- Keeps a round guide rod from turning in an iron plate while the screws in its ends are tightened. It has no load in service.
- Datum: the floor of a 25 mm spot face, 2.5 deep, in the plate's side.
- From there a reamed 18 H7 hole runs 48 mm inward.
- The rod, 40 in diameter, crosses at right angles. Its axis is 28.5 mm in and 28 below the hole's axis. A flat on it, about 14 wide, lies 18.7 from the rod's axis.
- The pin must stay put on a slide that is stopped hard every cycle.
- 600 a year.

A plain pin lying over the flat is enough: its underside is 19.0 mm from the rod's axis, 0.3 above the flat, so the rod can turn only a few degrees before an edge meets it.

The shank is ground to 18.03 mm and presses into the H7 hole, which holds it through the stops without a screw. At 44 mm long it reaches 15.5 mm past the rod's centre, so it covers the whole flat and still leaves 4 mm at the bottom of the hole. A slim lead at the tip starts it straight.

The 24 mm head seats in the spot face and fixes the depth. A relief, 17.4 mm across and 2 wide, lets the grinding wheel run out under it. C45 bar is turned and parted off, and nickel keeps rust off the exposed head.

The model, in CadQuery:

```python
"""Lock pin. z = 0 is the underside of the head."""

import cadquery as cq

PIN_PRESS = 0.03
LEAD = 1  # taken off the diameter at the tip, over twice this length
EDGE = 0.5  # chamfer on the head's outer rim
PIN_HEAD_D = 24
PIN_PROUD = 4
PIN_D = 18
PIN_L = 44
PIN_SPOT = 2.5
PIN_RELIEF_D = 17.4
PIN_RELIEF_W = 2


def revolved(*points):
    """A round piece about Z, from the (diameter, z) corners of half its section."""
    return cq.Workplane("XZ").polyline([(d / 2, z) for d, z in points]).close().revolve(360, (0, 0), (0, 1))


shank, head = PIN_D + PIN_PRESS, PIN_PROUD + PIN_SPOT
pin = revolved((0, -PIN_L), (shank - LEAD, -PIN_L), (shank, -PIN_L + 2 * LEAD), (shank, -PIN_RELIEF_W), (PIN_RELIEF_D, -PIN_RELIEF_W),
               (PIN_RELIEF_D, 0), (PIN_HEAD_D, 0), (PIN_HEAD_D, head - EDGE), (PIN_HEAD_D - 2 * EDGE, head), (0, head))

result = pin
```
